This plate moves up and down inside a towing vehicle and carries its swivelling drive unit. x is across, y to the rear, from the swivel axis.

- Four upright columns at (±128, ±171). Their ball bushings have 40 mm bodies and 50 mm square flanges, held from below by M6 screws on a 51 mm circle. They must stand parallel.
- Swivel sleeve: 72 mm through the plate, a 96 mm flange on top, four M6 screws on an 84 mm circle.
- Lifting pillars on top at (±51, 40), M8 from below, flush; 930 N together.
- Two motor drivers, 66 x 96, on top at (±72, -112), to be cooled. Each has two M4 screws, 43 mm ahead of its middle and 43 mm behind.
- Also on top, with two M4 screws each: the read head for the steering angle, screws at (±7, -79), and a clamp for the leads, screws at (±30, -90).
- Leads pass at (79, 23) and (-79, -23), in grommets for 34 mm holes.
- The plate rises 40 mm. In its way, 28 mm above its rest position, hang a crank within x ±34 from y 57 rearward, the crank's mount within x ±41 from y 78 and a gearbox within x ±58 from y 113.
- Room: x ±207, y ±200.
- Pull: 640 N at the floor. 300 a year.

Cutting the outline is easy; getting four bushings parallel is not. I laser-cut the plate from 8 mm S235, tap it in a jig, then mill a 64 mm spot face, 0.5 mm deep, at each bushing. All four are milled in one set-up, so they lie in one plane even if the sheet is not quite flat.

The plate reaches out to the columns in four arms. Between the rear pair, a bay opens to the back. It starts at y 54, 3 mm ahead of the crank, and is 92 mm wide there. Crank and gearbox dip into it when the plate rises 40 mm past their 28 mm of height.

The front stays closed up to y -165, since the drivers stand there and pass their heat into the steel. The sides are drawn in to x ±112 in the middle. The pillars' holes are countersunk, so their screws end flush. I estimate 120 MPa at the peak pull, which has to be tested. Zinc plating protects the plate.

The part in CadQuery (millimetres):

```python
"""Slide. The lift's crank and gearmotor dip into the bay between its rear arms. The bushings' four seats are milled in one set-up."""

import math
import cadquery as cq

PLATE = 8
CLEAR = {3: 3.4, 4: 4.5, 5: 5.5, 6: 6.6, 8: 9, 10: 11}  # ISO 273 medium
SUNK = 2.24  # ISO 10642 head across, in diameters
SIDES = (1, -1)  # left, right


def four(a, b):
    return [(i * a, j * b) for i in SIDES for j in SIDES]


def moved(points, a, b):
    return [(u + a, v + b) for u, v in points]


def circle(radius, count, start=0):
    return [(radius * math.cos(a), radius * math.sin(a)) for a in (math.radians(start + k * 360 / count) for k in range(count))]


GROMMET = {"large": (30, 34), "medium": (18, 22), "small": (7, 10)}  # bore and hole
SLEEVE_D = 72
SLEEVE_SCREWS = circle(42, 4, 45)
RING_D = 76
ANGLE_Y, ANGLE_SCREWS = -RING_D / 2 - 1, [(s * 7, -40) for s in SIDES]  # face of the steering angle's read head; its screws from there
ARM = (54, 58)
BUFFER_D = 26
SLIDE_WAIST = 112
SLIDE_WAYS = [(s * 79, s * 23) for s in SIDES]
COLUMNS = four(128, 171)
COLUMN_BEARING, COLUMN_BEARING_HOLES = (40, 118, 50, 8, 8), circle(25.5, 4, 45)  # body, length, flange, its thickness, pilot
BUSHING_SEAT = (64, 0.5)  # spot face under the slide
CARRIER = (304, 396)
LIFT_PILLARS = [(s * 51, (ARM[0] + BUFFER_D) / 2) for s in SIDES]
DRIVERS = [(s * 72, -112) for s in SIDES]
DRIVER_HOLES = [(0, 43), (0, -43)]
CLAMP_Y = -90
SLIDE_CLAMP = (60, 55)
SLIDE_CLAMP_SCREWS = [(s * SLIDE_CLAMP[0] / 2, CLAMP_Y) for s in SIDES]


def outline(*corners):
    """A wire in XY through corners (u, v) or (u, v, radius)."""
    face = cq.Face.makeFromWires(cq.Wire.makePolygon([cq.Vector(c[0], c[1], 0) for c in corners], close=True))
    for u, v, radius in (c for c in corners if len(c) == 3):
        face = face.fillet2D(radius, [min(face.Vertices(), key=lambda p: math.hypot(p.X - u, p.Y - v))])
    return face.outerWire()


def both_sides(*corners):
    """The corners of one half, followed by their mirror images."""
    return [*corners, *((-c[0], *c[1:]) for c in reversed(corners))]


COLUMN_BEARING_SCREWS = [p for at in COLUMNS for p in moved(COLUMN_BEARING_HOLES, *at)]
DRIVER_SCREWS = [p for at in DRIVERS for p in moved(DRIVER_HOLES, *at)]

(x, y), end = COLUMNS[0], CARRIER[1] / 2
inner, outer, root = x - 30, x + 26, y - 31
profile = outline(*both_sides((inner, -165, 6), (inner, -end, 5), (outer, -end, 5), (outer, -root + 10, 20), (SLIDE_WAIST, -60, 30), (SLIDE_WAIST, 60, 30), (outer, root - 10, 20),
                              (outer, end, 5), (inner, end, 5), (inner, root, 20), (46, 66, 6), (46, 54, 5)))

slide = (
    cq.Workplane("XY")
    .add(profile)
    .toPending()
    .extrude(PLATE)
    .faces(">Z")
    .workplane(origin=(0, 0, PLATE))
    .pushPoints([(0, 0)])
    .hole(SLEEVE_D + 0.3)
    .pushPoints(COLUMNS)
    .hole(COLUMN_BEARING[0] + 0.4)
    .pushPoints(SLIDE_WAYS)
    .hole(GROMMET["large"][1])
    .pushPoints([*SLEEVE_SCREWS, *COLUMN_BEARING_SCREWS])
    .hole(6)
    .pushPoints([*DRIVER_SCREWS, *moved(ANGLE_SCREWS, 0, ANGLE_Y), *SLIDE_CLAMP_SCREWS])
    .hole(4)
)

# the underside's y runs along -Y
slide = (
    slide.faces("<Z")
    .workplane(origin=(0, 0, 0))
    .pushPoints(COLUMNS)
    .circle(BUSHING_SEAT[0] / 2)
    .cutBlind(-BUSHING_SEAT[1])
    .pushPoints([(u, -v) for u, v in LIFT_PILLARS])
    .cskHole(CLEAR[8], SUNK * 8, 90)
)

result = slide
```
